This is the front half of the cover round a robot's wheels; a separate rear half meets it at the sides. Volume: 200 a year.

Origin: on the floor, at the robot's centre.
- Castors sweep to a radius of 257 at a height of 25. The chassis is a disc of radius 245, from 100 to 106 up.
- Spring seats reach a radius of 206 at a height of 199.
- A fixed skirt band ends 203 up, with an inside radius of 241. The cover must slide out forward beneath it.
- At each side a steel bracket offers M4 nuts for you, 10 ahead of the seam and 52 and 88 up.
- Three ultrasonic sensors, 18 in diameter, look out square to the wall at 131 up: straight ahead and 22 degrees to each side.
- A sensor housing is mounted in front; its 3 mm lead comes in 60 up.

Chairs and shoes knock it, and it is wiped with detergent. Keep 20 mm of floor clearance.

A large, thin half ring at 200 a year suits vacuum forming. I use ABS with a 3 mm wall, which stands up to shoes, and paint it.

The inside starts at a radius of 261 mm, 25 mm above the floor, and so clears the castors by 4 mm. It narrows to 254 mm at a height of 149; this slope of about 3 degrees also releases it from the mould. Above, it steps in and ends in a flat lip. The lip's top is at 199, 4 mm below the skirt band, so the cover slides out with the skirt in place. Its inner edge, at 215, stays 9 mm outside the spring seats. The lip stiffens the upper edge, and the corners have a 4 mm inside radius.

Each end stops 0.2 mm short of the seam. Four 5.5 mm holes give M4 screws some play for a formed part's tolerance. The sensors fit in 18.25 mm holes, and the lead's opening has the same size, so one drill does all four.

CAD program (build123d, mm):

```python
"""Base cover."""

from build123d import *

SKIN_T = 3
SEAM = 0.2  # half the gap between two shells
BASE = [(261, 25), (254, 149), (238, 193), (228, 196), (215, 196)]  # inside of the base cover
COVER_SCREWS, COVER_SCREW_Z = 20, (52, 88)  # its two halves meet at the sides, and come off with four screws each
FORM_R = 4  # inside radius of their corners
SONAR_Z = 131
SONAR_TURNS = (-22, 0, 22)
SONAR_HOLE = 18.25
NOSE_PORT_Z = 60  # cable hole behind the nose
CLEAR = {3: 3.4, 4: 4.5, 5: 5.5, 6: 6.6, 8: 9, 10: 11}


def facing(point, way, x_dir=None):
    """A place whose z axis points along way."""
    return Location(Plane(origin=point, z_dir=way, x_dir=x_dir))


def wall_section(points, thick, radius):
    """The section of a wall: one face runs through the points, the other lies to its right; each corner has the inside radius."""
    points = [Vector(p) for p in points]
    ways = [(b - a).normalized() for a, b in zip(points, points[1:])]
    rights = [Vector(w.Y, -w.X) for w in (ways[0], *ways, ways[-1])]
    others = [p + (a + b) * (thick / (1 + a.dot(b))) for p, a, b in zip(points, rights, rights[1:])]
    face = Face(Wire.make_polygon([*others, *points[::-1]]))
    for k in range(1, len(points) - 1):
        inside, outside = (points[k], others[k]) if ways[k - 1].cross(ways[k]).Z > 0 else (others[k], points[k])
        for corner, r in ((inside, radius), (outside, radius + thick)):
            face = face.fillet_2d(r, [face.vertices().sort_by_distance(corner)[0]])
    return face


def on_base(turn, z):
    """A place on the outside of the base cover's wall, so many degrees from the front."""
    (r0, z0), (r1, z1) = BASE[:2]
    out = Vector(0, z0 - z1, r0 - r1).normalized()
    return Rot(0, 0, turn) * facing(Vector(0, -r0 - (r1 - r0) * (z - z0) / (z1 - z0), z) + out * SKIN_T, out)


def ring_section(profile, below=2):
    """The wall of a round cover, carried on below its trimmed edge."""
    (r0, z0), (r1, z1) = profile[:2]
    return wall_section([(r0 + below * (r0 - r1) / (z1 - z0), z0 - below), *profile[1:]], SKIN_T, FORM_R)


def round_cover(profile):
    with BuildPart() as cover:
        revolve(Plane.YZ * ring_section(profile))
        split(bisect_by=Plane.XY.offset(profile[0][1]))
    return cover.part


def cover_screws(side, end):
    """On the outside of the front (-1) or rear (1) half, beside its left (1) or right (-1) seam."""
    return [Pos(0, end * COVER_SCREWS / 2) * on_base(90 * side, z) for z in COVER_SCREW_Z]


def base_half(end):
    with BuildPart() as half:
        add(round_cover(BASE), rotation=(0, 0, 90 + 90 * end))
        split(bisect_by=Plane((0, end * SEAM, 0), z_dir=(0, end, 0)))
        with Locations(*cover_screws(1, end), *cover_screws(-1, end)):
            Cylinder(CLEAR[5] / 2, 12, mode=Mode.SUBTRACT)
    return half.part


with BuildPart() as cover:
    add(base_half(-1))
    with Locations(*[on_base(turn, SONAR_Z) for turn in SONAR_TURNS], on_base(0, NOSE_PORT_Z)):
        Cylinder(SONAR_HOLE / 2, 12, mode=Mode.SUBTRACT)

result = cover.part
```
